This is the upper end of an upright 1.5 kW motor. It centres the shaft and carries a brake. Heights are from the motor body's top face; angles from the side where the leads leave.

- Body: Ø120 bore; four M5 tie bolts on Ø134 at 45°, their nuts on this part.
- Bearing 20 × 47 × 14 from 4 to 18 mm, with a 1.5 mm wave washer above it.
- Brake: flat seat at 24 mm, covering Ø134; three M6 on Ø112, first at 60°; 16 N m.
- Ring encoder, Ø68 and 8 mm thick, under the bearing's lower edge: top at 3.7 mm, two M3 on Ø59 at 90°. Its lead leaves through an M12 × 1.5 gland; an M4 earth screw sits beside it.
- Shaft Ø20, then Ø15 through the brake.
- IP54; light; 400 a year.

Nearly everything stacks within 24 mm, between the body's face and the brake's seat. I mill it from 6061-T6 after turning the round seats: light, good for threads, and without a mould to pay for at 400 a year.

A Ø119.9 spigot, 4 mm deep, centres it in the body. The bearing's Ø47 bore ends at 19.5 mm, which leaves exactly the wave washer's 1.5 mm above the bearing.

The brake covers the tie bolts, so their nuts have to disappear. Four notches, 13 mm wide, sink their seats to 17 mm, and a 4.7 mm nut then stays 2.3 mm under the brake.

Between the hub and the outer wall a ring-shaped hollow, 34 to 50 mm in radius and up to 17 mm high, saves weight and gives the encoder's lead its way out. The brake's threads at 56 mm radius stay in the solid wall. On the lead side a boss 62 mm wide reaches out to 80 mm, so the gland and the earth screw get a flat face.

CAD program (CadQuery, mm):

```python
"""Upper shield."""

from math import cos, radians, sin
import cadquery as cq

SPIGOT_PLAY = 0.1
PITCH = {3: 0.5, 4: 0.7, 5: 0.8, 6: 1, 8: 1.25, 10: 1.5, 12: 1.75}
CLEAR = {3: 3.4, 4: 4.5, 5: 5.5, 6: 6.6, 8: 9, 10: 11, 12: 13.5}
CARRIER_Z = 304
CARRIER_T = 25
CARRIER_TOP = CARRIER_Z + CARRIER_T
PLUG_PITCH = 1.5
BODY_Z = CARRIER_TOP
BODY_L = 180
TIE_BOLTS = (67, 4, 45)
TIE_SEAT = 17
TIE_NOTCH = 13
STATOR_D = 120
SPIGOT_L = 4
SHIELD_Z, SHIELD_D, SHIELD_H, BOSS_W, BOSS_X = BODY_Z + BODY_L, 143, 24, 62, 80
SHIELD_ROOM, SHIELD_HUB_Z = (34, 50, 17), 3.7  # inner and outer radius and height of the hollow
UPPER_BEARING = (20, 47, 14)
UPPER_BEARING_Z = 513
WAVE_GAP = 1.5
BRAKE_SCREWS = (56, 3, 60)
BRAKE_THREAD = 12
ENCODER_SCREWS = (29.5, 2, 90)
ENCODER_THREAD = 8
GLAND_Y, GLAND_Z, GLAND_THREAD = -8, 11, 10
EARTH_Y, EARTH_THREAD = 20, 10


def polar(radius, angle):
    return radius * cos(radians(angle)), radius * sin(radians(angle))


def circle_of(pattern, turn=0):
    """The places of a bolt circle (radius, count, first angle)."""
    radius, count, first = pattern
    return [polar(radius, first + turn + k * 360 / count) for k in range(count)]


def bore(face, points, d, depth):
    """A hole down from each of the points on a face."""
    return cq.Workplane(face).pushPoints(points).circle(d / 2).extrude(-depth)


def tap_drill(d, pitch=None):
    return round(d - (pitch or PITCH[d]) + 0.01, 1)


def tapped(face, points, d, depth, pitch=None):
    """A blind tapped hole, drilled two pitches deeper."""
    drilled = bore(face, points, tap_drill(d, pitch), depth + 2 * (pitch or PITCH[d]))
    return bore(face, points, d, depth).union(drilled)


BEARING_ROOF = UPPER_BEARING_Z + UPPER_BEARING[2] + WAVE_GAP - SHIELD_Z
SHIELD_BORES = [(UPPER_BEARING[1], BEARING_ROOF), (38, BEARING_ROOF + 1), (22, SHIELD_H)]  # diameter, up to
LEAD_IN = 0.5

top_face = cq.Plane((0, 0, SHIELD_H), (1, 0, 0), (0, 0, 1))
seat_face = cq.Plane((0, 0, TIE_SEAT), (1, 0, 0), (0, 0, 1))
hub_face = cq.Plane((0, 0, SHIELD_HUB_Z), (1, 0, 0), (0, 0, -1))
boss_face = cq.Plane((BOSS_X, 0, GLAND_Z), (0, 1, 0), (1, 0, 0))

boss = (
    cq.Workplane("XY")
    .box(BOSS_X, BOSS_W, SHIELD_H, centered=(False, True, False))
    .edges("|Z").edges(">X").fillet(3)
)
shield = (
    cq.Workplane("XY")
    .circle(SHIELD_D / 2).extrude(SHIELD_H)
    .union(boss)
    .edges("|Z").edges("<X").fillet(9)
)
spigot = cq.Workplane("XY").circle((STATOR_D - SPIGOT_PLAY) / 2).extrude(-SPIGOT_L)
shield = shield.union(spigot)

# the hollow round the hub, and the stepped bearing bore
hub, wall, roof = SHIELD_ROOM
(seat_d, seat_top), (relief_d, relief_top), (shaft_d, shaft_top) = SHIELD_BORES
room = (
    cq.Workplane("XZ")
    .polyline([
        (0, -SPIGOT_L),
        (wall, -SPIGOT_L),
        (wall, roof),
        (hub, roof),
        (hub, SHIELD_HUB_Z),
        (seat_d / 2 + LEAD_IN, SHIELD_HUB_Z),
        (seat_d / 2, SHIELD_HUB_Z + LEAD_IN),
        (seat_d / 2, seat_top),
        (relief_d / 2, seat_top),
        (relief_d / 2, relief_top),
        (shaft_d / 2, relief_top),
        (shaft_d / 2, shaft_top),
        (0, shaft_top),
    ])
    .close()
    .revolve(360, (0, 0, 0), (0, 1, 0))
)
shield = shield.cut(room)
shield = shield.cut(tapped(hub_face, circle_of(ENCODER_SCREWS), 3, ENCODER_THREAD))

# notches for the tie bolts' nuts
notches = (
    cq.Workplane(seat_face)
    .polarArray(TIE_BOLTS[0] + 5, TIE_BOLTS[2], 360, TIE_BOLTS[1])
    .slot2D(10 + TIE_NOTCH, TIE_NOTCH)
    .extrude(SHIELD_H)
)
shield = shield.cut(notches)
shield = shield.cut(bore(seat_face, circle_of(TIE_BOLTS), CLEAR[5], TIE_SEAT))
shield = shield.cut(tapped(top_face, circle_of(BRAKE_SCREWS), 6, BRAKE_THREAD))

shield = shield.cut(bore(boss_face, [(GLAND_Y, 0)], 12, GLAND_THREAD))
shield = shield.cut(bore(boss_face, [(GLAND_Y, 0)], tap_drill(12, PLUG_PITCH), BOSS_X - wall + 3))
shield = shield.cut(tapped(boss_face, [(EARTH_Y, 0)], 4, EARTH_THREAD))

result = shield
```
